Each of a vacuum pump's two cylinders needs a cover that leads air in and out and sheds heat. Datum: cylinder axis and joint face; x points away from the other cylinder.
- Valve plate below: 108 mm square, inlet port at y -28, exhaust at y 20. A silicone cord seals a 102 x 83 mm loop, a bar across y 0 and a 9 mm ring in the middle.
- Four M5 screws at ±32 x ±48 mm.
- Two 12 mm tubes link the covers, intake to intake and exhaust to exhaust. They lie at y ±20, z 11.5 and end at x -48.8, with O-rings round their ends, which are turned down to 11.9 mm.
- Customer's lines: G1/4, intake at the front of one cover, exhaust at the rear of the other.
- The second cover faces the first, turned half round.
- Full vacuum inside; about 80 °C; height up to 60 mm.
- 20,000 a year; dies take four slides.

Turning the cover half round swaps front and rear, so I make it alike on both sides: two equal chambers, and a G1/4 port in each. One casting then serves both cylinders, and the port not needed is plugged.

Die-cast A380 suits chambers, bosses and fins in one piece. Three slides core the two ports and the pair of tube sockets. The joint face, ports and sockets are then machined.

Each chamber is 98 x 36.5 mm and 24 mm high, with a 4 mm wall between them that presses the seal's bar. A round boss in that wall presses the ring. The roof is 3 mm thick: under vacuum it sees about 0.5 x 0.1 x 36.5²/3² = 7 MPa, even without help from the fins. Seven fins, 3 mm thick and 10 mm high, shed heat.

The tube sockets are 6.5 mm deep from the face at x -55, which leaves the tubes 0.3 mm of play at each end. Their chamfered mouths guide the O-rings in.

CAD program (CadQuery, mm):

```python
"""Head."""

from math import cos, radians, sin, tan
import cadquery as cq

DRAFT, CORE_DRAFT, STOCK = 1, 2, 0.4
BLOCK, CORNER = 108, 3
SCREW_X, SCREW_Y = 32, 48
HEAD_L, HEAD_FLANGE, HEAD_H = 110, 6, 37
DOME_L, DOME_W, DOME_EDGE = 107, 84, 5
FINS, FIN_T, ROOF_Z = 7, 3, 27
CHAMBER_L, CHAMBER_W, CHAMBER_H, DIVIDER = 98, 36.5, 24, 4
PORT_D = 13.157
PORT_Y = 54.5
PORT_Z = 13
ARCH_W = 21
TUBE_D, TUBE_BORE, TUBE_Y, TUBE_Z = 12, 8, 20, 11.5  # bore and rear tube
TUBE_SOCKET = 6.5
HEAD_SCREWS = [(i * SCREW_X, j * SCREW_Y) for j in (-1, 1) for i in (-1, 1)]


def lean(length, angle=DRAFT):
    return length * tan(radians(angle))


def pin(place, way, d, length, draft=CORE_DRAFT):
    """A drafted boss or cored hole, which narrows along way."""
    return cq.Solid.makeCone(d / 2, d / 2 - lean(length, draft), length, cq.Vector(*place), cq.Vector(*way))


def arch(work, width, height, centres=(0,)):
    """Round-topped bosses that stand on y = 0, with their centres at that height."""
    x, y = width / 2 * cos(radians(CORE_DRAFT)), height + width / 2 * sin(radians(CORE_DRAFT))
    foot = x + lean(y, CORE_DRAFT)
    for c in centres:
        work = (
            work.moveTo(c - x, y)
            .lineTo(c - foot, 0)
            .lineTo(c + foot, 0)
            .lineTo(c + x, y)
            .threePointArc((c, height + width / 2), (c - x, y))
            .close()
        )
    return work


def rounded_block(length, width, corner, height, z, taper=DRAFT):
    """A drafted block with rounded corners, which stands at z."""
    outline = cq.Sketch().rect(length, width).vertices().fillet(corner)
    return cq.Workplane("XY", origin=(0, 0, z)).placeSketch(outline).extrude(height, taper=taper)


def head_cores():
    """Where the slides core the two ports and the two tube sockets: place, way, diameter, length."""
    return [*[((0, s * (PORT_Y + 2 * STOCK), PORT_Z), (0, -s, 0), 11, 19) for s in (-1, 1)],
            *[((-HEAD_L / 2, s * TUBE_Y, TUBE_Z), (1, 0, 0), TUBE_BORE + 1, 10) for s in (-1, 1)]]


def head_casting():
    tubes = (-TUBE_Y, TUBE_Y)
    pitch = (DOME_W - 2 * lean(HEAD_H) - FIN_T) / (FINS - 1)

    # the bosses end flush with the flange
    head = (
        arch(cq.Workplane("YZ"), ARCH_W, TUBE_Z, tubes)
        .extrude(-HEAD_L)
        .union(cq.Workplane("XY").box(2 * HEAD_L, 2 * BLOCK, 2 * HEAD_FLANGE))
        .intersect(rounded_block(HEAD_L, BLOCK, CORNER, HEAD_H, -STOCK))
    )

    # the port bosses stand proud, with stock for facing
    ports = (
        arch(cq.Workplane("XZ", origin=(0, BLOCK, -STOCK)), ARCH_W, PORT_Z + STOCK)
        .extrude(2 * BLOCK)
        .intersect(
            cq.Workplane("XY", origin=(0, 0, -STOCK))
            .rect(HEAD_L, 2 * (PORT_Y + 2 * STOCK))
            .extrude(HEAD_H, taper=DRAFT)
        )
    )
    head = head.union(ports)

    dome_ends = (
        cq.Workplane("XY")
        .box(DOME_L - 2 * lean(HEAD_H - DOME_EDGE - 2), 2 * DOME_W, 2 * HEAD_H)
        .edges("|Y")
        .fillet(DOME_EDGE)
        .union(cq.Workplane("XY").box(2 * DOME_L, 2 * DOME_W, 2 * (HEAD_H - DOME_EDGE)))
    )
    grooves = (
        cq.Workplane(cq.Plane((0, 0, HEAD_H), (1, 0, 0), (0, 0, -1)))
        .rarray(1, pitch, 1, FINS - 1)
        .rect(2 * DOME_L, pitch - FIN_T)
        .extrude(HEAD_H - ROOF_Z, taper=3)
    )
    dome = rounded_block(DOME_L, DOME_W, 1.5, HEAD_H, 0).intersect(dome_ends).cut(grooves)
    head = head.union(dome)

    # intake in front, exhaust behind
    chamber = (
        rounded_block(CHAMBER_L, CHAMBER_W, 4, CHAMBER_H + STOCK, -STOCK, taper=1.5)
        .faces(">Z")
        .edges()
        .fillet(1.5)
    )
    for s in (-1, 1):
        head = head.cut(chamber.translate((0, s * (CHAMBER_W + DIVIDER) / 2, 0)))

    head = head.union(pin((0, 0, CHAMBER_H), (0, 0, -1), 13, CHAMBER_H + STOCK, DRAFT))  # presses the gasket's ring
    head = head.cut(pin((0, 0, -STOCK), (0, 0, 1), 6, CHAMBER_H - 1))

    # backs the tube sockets
    back = cq.Plane((3 - CHAMBER_L / 2, 0, CHAMBER_H + 0.5), (0, -1, 0), (1, 0, -lean(1)))
    head = head.union(arch(cq.Workplane(back), ARCH_W - 3, CHAMBER_H - TUBE_Z, tubes).extrude(-4))

    # cored out under the port bosses
    head = head.cut(
        cq.Workplane("XY", origin=(0, 0, -STOCK))
        .rarray(1, 2 * SCREW_Y - 1, 1, 2)
        .slot2D(ARCH_W - 2, 7)
        .extrude(4, taper=5)
    )
    for place, way, d, length in head_cores():
        head = head.cut(pin(place, way, d, length))
    return head


# the gasket face and the two port faces are machined flat
head = head_casting().intersect(
    cq.Workplane("XY").box(2 * HEAD_L, 2 * PORT_Y, 2 * HEAD_H, centered=(True, True, False))
)
head = head.cut(cq.Workplane("XY").pushPoints(HEAD_SCREWS).circle(5.5 / 2).extrude(HEAD_FLANGE))
for plane, s in (("XZ", -1), ("ZX", 1)):
    head = (
        head.copyWorkplane(cq.Workplane(plane, origin=(0, s * PORT_Y, PORT_Z)))
        .pushPoints([(0, 0)])
        .cskHole(PORT_D, PORT_D + 2 * 0.6, 90, depth=18)
    )
head = (
    head.copyWorkplane(cq.Workplane("ZY", origin=(-HEAD_L / 2, 0, TUBE_Z)))
    .pushPoints([(0, -TUBE_Y), (0, TUBE_Y)])
    .cskHole(TUBE_D, TUBE_D + 2 * 0.7, 60, depth=TUBE_SOCKET)
)

result = head
```
